Design the table of an indoor pneumatic slide, 1,500 a year, carrying moments up to 7.3 N m. From its front end and top face: tooling takes M4 at 8 and 43, 14 either side of centre, with 4 mm dowels between; two rails 8.3 wide and 60 long, outer faces 36 apart, sit 5.5 down on M3 screws at 25 and 50, 14.5 off centre, one pushed inward to remove play; M4 mounting bolts pass at 17 and 57; and an end plate is held by M4 at 20.9 off centre, 4.6 down. A fixed rail 16.6 wide runs 6 down, the body 12.5 down; on the left, seen from the rear, a 20 x 9 mm steel dog, from 25 to 45 on M4 screws at 29.5 and 40.5, brings 460 N, and a striker with a 6 mm head and 4 mm pin sits in the rear end at 71, 21.5 left, both centred 7.5 down.

The section is constant along the slide: a flat top with two walls around the rails. An extrusion in 6063-T6 suits it, and milling both rail seats in one set-up keeps them parallel.

The table is 12 mm deep, which leaves 0.5 mm over the body. The channel is 36.2 mm wide for a 36 mm rail set. Two M4 threads through the right wall, one level with each fixing screw of that rail, let set screws push the rail across the spare 0.2 mm. A shallow vault in the channel's roof gives the fixed rail 1.2 mm of air.

The dog sits in a recess 1 mm deep, so its screws need not hold the blow by friction: 460 / (9 × 1) = 51 MPa on the shoulder. Two 8 mm holes pass the heads of the mounting bolts. The dowels get one round hole and one short slot, so their spacing cannot bind.

CAD program (CadQuery, mm):

```python
"""Table, drawn top up: x runs to the rear from the front end at -2, the top face is at z = 32, and the left side, seen from the rear, is at -y."""

import math
import cadquery as cq

WIDTH = 50
HEIGHT = 32
LEAD, SMALL_LEAD = 0.3, 0.1  # lead-in at holes; where the wall is thin
EDGE_R = 0.5  # corners of the extrusions
POINT = 140  # drill point angle
PITCH = {3: 0.5, 4: 0.7, 5: 0.8, 8: 1}
DOWEL_D, DOWEL_SLOT_L, DOWEL_DEPTH = 4, 5, 3  # for ISO 2338 pins
REAM_STOCK, REAM_ROOM = 0.2, 0.55  # a reamed hole's pilot is so much narrower and deeper
RECESS = 1  # depth of the dog's seat
RECESS_PLAY = 0.1
BAND_DEPTH = 0.5
MOUNT_X = (15, 55)
GAP = 2  # end plate to body, retracted
TABLE_L, TABLE_Z = 71, 20
TABLE_FRONT, TABLE_REAR = -GAP, TABLE_L - GAP
TABLE_CHAMFER = 1.5
TOP_BAND_W = 12
CHANNEL_W, CHANNEL_Z = 36, 26.5
PRELOAD_GAP = 0.2  # behind the side rail that the set screws press
VAULT_W, VAULT_Z = 19, 27.2  # room over the centre rail
CORNER_RELIEF_W, CORNER_RELIEF_H = 1.5, 0.5  # clears the side rails' corners
TOOL_X, TOOL_Y = (6, 41), (-14, 14)  # M4 for the tooling; the dowel hole and slot lie between them
ACCESS_D = 8  # passes the head of an M4 mounting bolt
SIDE_SCREW_X, SIDE_SCREW_Y = (23, 48), 14.5
PRELOAD_Z = 23
PLATE_SCREW_Y, PLATE_SCREW_Z, PLATE_SCREW_THREAD = (-20.9, 20.9), 27.4, 9.6
SIDE_SEAT_Y = -WIDTH / 2 + RECESS
DOG_X = TABLE_FRONT + 25
DOG_L = 20
DOG_H = 9
DOG_Z = TABLE_Z + DOG_H / 2
DOG_SCREW_X = (DOG_X + 4.5, DOG_X + DOG_L - 4.5)
STRIKER_Y, STRIKER_Z, STRIKER_D, STRIKER_T = -21.5, 24.5, 6, 1  # takes the rear stop, flush with the table's end
STRIKER_PIN_D = 4
STRIKER_HOLE = 5.5
STRIKER_X = TABLE_REAR - STRIKER_T


def facing(body, plane, origin):
    """The body with its workplane on the face to be drilled."""
    return body.copyWorkplane(cq.Workplane(plane, origin=origin))


def point_length(d):
    return d / 2 / math.tan(math.radians(POINT / 2))


def core_depth(size, thread):
    """How deep the tap drill goes for a blind thread."""
    return thread + 1.5 * PITCH[size] + 0.05


def hole(body, points, d, depth, lead=LEAD):
    """Holes with a lead-in."""
    return body.pushPoints(points).cskHole(d, d + 2 * lead, 90, depth)


def pointed_hole(body, points, d, depth):
    """Blind holes that end in the drill's point."""
    drill = (
        cq.Workplane("XZ")
        .polyline([(0, 0), (d / 2, 0), (d / 2, -depth), (0, -depth - point_length(d))])
        .close()
        .revolve(360, (0, 0), (0, 1))
        .val()
    )
    return body.pushPoints(points).cutEach(lambda loc: drill.moved(loc), True)


def tapped(body, points, size, thread, lead=LEAD):
    """A blind thread with its core hole."""
    body = hole(body, points, size, thread, lead)
    return pointed_hole(body, points, size - PITCH[size], core_depth(size, thread))


def reamed(body, points, d, depth, pointed=True):
    """A blind reamed hole with its pilot."""
    body = hole(body, points, d, depth)
    if pointed:
        return pointed_hole(body, points, d - REAM_STOCK, depth + REAM_ROOM)
    return body.pushPoints(points).hole(d - REAM_STOCK, depth + REAM_ROOM)


def dowel_slot(body, point, length=DOWEL_SLOT_L, width=DOWEL_D, depth=DOWEL_DEPTH):
    """A short slot along x, with its lead-in."""
    return (
        body.pushPoints([point])
        .slot2D(length, width)
        .cutBlind(-depth)
        .pushPoints([point])
        .slot2D(length + 2 * LEAD, width + 2 * LEAD)
        .cutBlind(-LEAD, taper=45)
    )


band, wall = HEIGHT - BAND_DEPTH, (WIDTH - CHANNEL_W) / 2
left, right = -CHANNEL_W / 2, CHANNEL_W / 2 + PRELOAD_GAP
vault_slope = VAULT_Z - CHANNEL_Z
relief_slope = CORNER_RELIEF_H / math.tan(math.radians(60))
relief_z = CHANNEL_Z + CORNER_RELIEF_H

channel = [
    (left - EDGE_R, TABLE_Z),
    (left, TABLE_Z + EDGE_R),
    (left, CHANNEL_Z),
    (left + relief_slope, relief_z),
    (left + CORNER_RELIEF_W - relief_slope, relief_z),
    (left + CORNER_RELIEF_W, CHANNEL_Z),
    (-VAULT_W / 2, CHANNEL_Z),
    (-VAULT_W / 2 + vault_slope, VAULT_Z),
    (VAULT_W / 2 - vault_slope, VAULT_Z),
    (VAULT_W / 2, CHANNEL_Z),
    (right - CORNER_RELIEF_W, CHANNEL_Z),
    (right - CORNER_RELIEF_W + relief_slope, relief_z),
    (right - relief_slope, relief_z),
    (right, CHANNEL_Z),
    (right, TABLE_Z + EDGE_R),
    (right + EDGE_R, TABLE_Z),
]
top_band = [
    (-TOP_BAND_W / 2, HEIGHT),
    (-TOP_BAND_W / 2 + BAND_DEPTH, band),
    (TOP_BAND_W / 2 - BAND_DEPTH, band),
    (TOP_BAND_W / 2, HEIGHT),
]

table = (
    cq.Workplane("YZ", origin=(TABLE_FRONT, 0, 0))
    .moveTo(0, (TABLE_Z + HEIGHT) / 2)
    .rect(WIDTH, HEIGHT - TABLE_Z)
    .extrude(TABLE_L)
    .edges("|X and >Z")
    .chamfer(TABLE_CHAMFER)
    .edges("|X and <Z")
    .fillet(EDGE_R)
    .polyline(channel)
    .close()
    .cutBlind(TABLE_L)
    .polyline(top_band)
    .close()
    .cutBlind(TABLE_L)
)

# Top
table = facing(table, "XY", (0, 0, HEIGHT))
table = hole(table, [(x, y) for x in TOOL_X for y in TOOL_Y], 4, HEIGHT - CHANNEL_Z)
table = hole(table, [(x, side * SIDE_SCREW_Y) for x in SIDE_SCREW_X for side in (-1, 1)], 3, HEIGHT - CHANNEL_Z)
table = facing(table, "XY", (0, 0, band))
table = hole(table, [(x, 0) for x in MOUNT_X], ACCESS_D, HEIGHT - CHANNEL_Z)
table = reamed(table, [(TOOL_X[0], 0)], DOWEL_D, DOWEL_DEPTH, pointed=False)
table = dowel_slot(table, (TOOL_X[1], 0))

# Sides
table = table.cut(
    cq.Workplane("XY", origin=(DOG_X + DOG_L / 2, -WIDTH / 2, TABLE_Z)).box(
        DOG_L + RECESS_PLAY, RECESS, HEIGHT - TABLE_Z, centered=(True, False, False)
    )
)
table = facing(table, "XZ", (0, SIDE_SEAT_Y, 0))
table = hole(table, [(x, DOG_Z) for x in DOG_SCREW_X], 4, wall - RECESS)
table = facing(table, "ZX", (0, WIDTH / 2, 0))
table = hole(table, [(PRELOAD_Z, x) for x in SIDE_SCREW_X], 4, wall)

# Ends
table = facing(table, "ZY", (TABLE_FRONT, 0, 0))
table = tapped(table, [(PLATE_SCREW_Z, y) for y in PLATE_SCREW_Y], 4, PLATE_SCREW_THREAD, lead=SMALL_LEAD)
table = facing(table, "YZ", (TABLE_REAR, 0, 0))
table = table.pushPoints([(STRIKER_Y, STRIKER_Z)]).hole(STRIKER_D + RECESS_PLAY, STRIKER_T)
table = facing(table, "YZ", (STRIKER_X, 0, 0))
table = reamed(table, [(STRIKER_Y, STRIKER_Z)], STRIKER_PIN_D, STRIKER_HOLE)

result = table
```
